If a robot's blade hits something, a cheap pin should break before a belt does. That pin is your part. It stands upright across the joint between the wrist pulley and the plate that lies on it, 26.5 mm from the wrist's axis, and sets the plate's angle.

Heights are from the joint. Below, the pulley has a 3.02 mm hole, 5 deep, that ends on a step, where it narrows to 2.8. Above, the plate is 3 mm thick with a slot 3.02 wide, and a spring lies on top of it. The spring's friction carries 4 to 8 N m of wrist torque by itself.

Together, pin and friction must hold 14 N m in a hard stop, and must let go below 35 N m. The broken halves have to come out from above, out of a narrow hole. Vacuum, up to 80 °C. 150 a year, plus spares.

The break has to happen right at the joint, or a stub would stick out and jam the plate. So the 3 mm pin has a neck 0.8 mm wide, drawn centred on the joint, and the hole's step holds it within 0.1 of that height. The pin's 0.2 chamfer leaves an end 2.6 across, so it rests with the chamfer on the step's 2.8 edge, 0.1 low. The neck then runs from 0.5 below the joint to 0.3 above, and still spans it.

The neck is 1.6 mm across, an area of 2.0 mm². For 430 I reckon with a shear strength of 300 to 375 MPa, so it breaks at 600 to 750 N. On the 26.5 mm radius that is 16 to 20 N m, and with the spring's friction 20 to 28 N m. This lies between the two limits, but a batch should be broken to confirm it.

430 is stainless and also magnetic, so a magnet lifts both halves out. On its step the pin reaches 5.1 mm down and 2.7 up, 0.3 short of the plate's top, so the spring never rides on it. It is turned, necked and parted from bar in one go, then faced to length and passivated.

The model, in FreeCAD:

```python
"""Wrist dowel. Clocks the wrist plate. Its neck, on z = 0, shears before the belts are overloaded; a magnet lifts the halves out."""

import FreeCAD as App
import Part
from FreeCAD import Vector

BURR = 0.2
WRIST_DOWEL = 3
WRIST_DOWEL_L = 7.8
WRIST_DOWEL_IN = 5
SHEAR_NECK = (1.6, 0.8)


def section(*corners):
    """The half section of a turned piece, from corners (diameter, z) or (diameter, z, chamfer)."""
    points = [Vector(d / 2, 0, z) for d, z, *_ in corners]
    outline = []
    for i, (d, z, *broken) in enumerate(corners):
        if broken:
            for neighbour in (points[i - 1], points[(i + 1) % len(points)]):
                outline.append(points[i] + (neighbour - points[i]).normalize() * broken[0])
        else:
            outline.append(points[i])
    return Part.Face(Part.makePolygon(outline + outline[:1]))


(neck, width), top = SHEAR_NECK, WRIST_DOWEL_L - WRIST_DOWEL_IN
half = section((0, -WRIST_DOWEL_IN), (WRIST_DOWEL, -WRIST_DOWEL_IN, BURR), (WRIST_DOWEL, -width / 2), (neck, -width / 2), (neck, width / 2),
               (WRIST_DOWEL, width / 2), (WRIST_DOWEL, top, BURR), (0, top))
pin = half.revolve(Vector(0, 0, 0), Vector(0, 0, 1), 360)

result = pin
Part.show(result)
```
